Forty a year are needed, four to a robot, to carry a wheel's axle through the wall of a sealed body in caking, wet litter. Distances run outward from the wall's outer face.

- Wall: 3 mm thick, with a 44.3 mm hole and three M5 threads on a 60 mm circle. The threads sit in inserts that fill 7.9 mm holes.
- Axle: 20 mm seats for two 20 × 37 × 9 mm ball bearings, on either side of a collar from 0 to 20 mm. The seal's track runs from 29.5 to 39 mm.
- Seal: 20 × 35 × 7 mm, changed from outside.
- A rotating cup, 45 mm inside, covers the outer end from 34 mm on; its floor is at 42 mm.
- Loads: 137 N upward at the wheel, 67 mm out; 96 N sideways at the tyre, 90 mm below the axle; 700 N of chain pull, 25 mm inside the wall face.
- The axle must be held both ways along its length.

Both bearings and the seal must share one axis, which a welded wall cannot promise. So a single turned piece holds all three, and spigot, bearing bore and wall face are cut in one chucking. It is 6061-T6, anodised against the wet litter.

The 37 mm bore runs through to a web at 29 mm, which stops the outer bearing. A circlip groove behind the inner bearing holds the axle the other way, with 0.3 mm of play. Outside the web is the 35 mm seal seat, open outward so that the seal can be changed there.

A 44 mm spigot centres the piece in the wall, and a 70 × 6 mm flange takes the three screws. An O-ring groove, 46 to 51.4 mm across, seals on the wall between the large hole and the inserts. The nose is 44 mm across and ends at 38.5 mm, so it enters the cup by 4.5 mm with 0.5 mm of radial gap.

CAD program (CadQuery, mm):

```python
"""Axle housing."""

import cadquery as cq

CLEAR = {3: 3.4, 4: 4.5, 5: 5.5, 6: 6.6, 8: 9}  # clearance holes, ISO 273
BEARING_OD = 37
BEARING_W = 9
BEARING_AT = 0
BEARING_SPAN = 20
SEAL_D = 35
SEAL_W = 7
CIRCLIP_D = 39
CIRCLIP_SLOT = 1.6
END_PLAY = 0.2
HOUSING_D = 44
SPIGOT_L = 14
HOUSING_FLANGE_D = 70
HOUSING_FLANGE_T = 6
HOUSING_PCD = 60
HOUSING_ROOT = 1
WEB_D, WEB_T, LEAD_IN = 33, 2, 0.5
ORING_D = 46
ORING_W = 2.7
ORING_DEEP = 1.5
WEB_AT = BEARING_AT + BEARING_SPAN + BEARING_W
SEAL_SEAT = WEB_AT + WEB_T
HOUSING_NOSE = SEAL_SEAT + SEAL_W + LEAD_IN
CIRCLIP_AT = BEARING_AT - BEARING_W - END_PLAY - CIRCLIP_SLOT

body, flange, bore, seal, c = HOUSING_D / 2, HOUSING_FLANGE_D / 2, BEARING_OD / 2, SEAL_D / 2, LEAD_IN
groove = ORING_D / 2

# one piece holds both bearings and the seal in line
housing = (
    cq.Workplane("XZ")
    .polyline([
        (bore + c, -SPIGOT_L), (body - c, -SPIGOT_L), (body, c - SPIGOT_L), (body, 0),
        (groove, 0), (groove, ORING_DEEP), (groove + ORING_W, ORING_DEEP), (groove + ORING_W, 0),
        (flange, 0), (flange, HOUSING_FLANGE_T - c), (flange - c, HOUSING_FLANGE_T),
        (body, HOUSING_FLANGE_T), (body, HOUSING_NOSE - c), (body - c, HOUSING_NOSE),
        (seal + c, HOUSING_NOSE), (seal, HOUSING_NOSE - 2 * c), (seal, SEAL_SEAT),
        (WEB_D / 2, SEAL_SEAT), (WEB_D / 2, WEB_AT), (bore, WEB_AT),
        (bore, CIRCLIP_AT + CIRCLIP_SLOT), (CIRCLIP_D / 2, CIRCLIP_AT + CIRCLIP_SLOT),
        (CIRCLIP_D / 2, CIRCLIP_AT), (bore, CIRCLIP_AT), (bore, c - SPIGOT_L),
    ])
    .close()
    .revolve(360, (0, 0, 0), (0, 1, 0))
)

# root of the flange
housing = housing.edges(
    cq.selectors.BoxSelector(
        (-body - 0.5, -body - 0.5, HOUSING_FLANGE_T - 0.1),
        (body + 0.5, body + 0.5, HOUSING_FLANGE_T + 0.1),
        boundingbox=True,
    )
).fillet(HOUSING_ROOT)

# flange screws
housing = (
    housing.copyWorkplane(cq.Workplane("XY", origin=(0, 0, HOUSING_FLANGE_T)))
    .polarArray(HOUSING_PCD / 2, 0, 360, 3)
    .hole(CLEAR[5])
)

result = housing
```
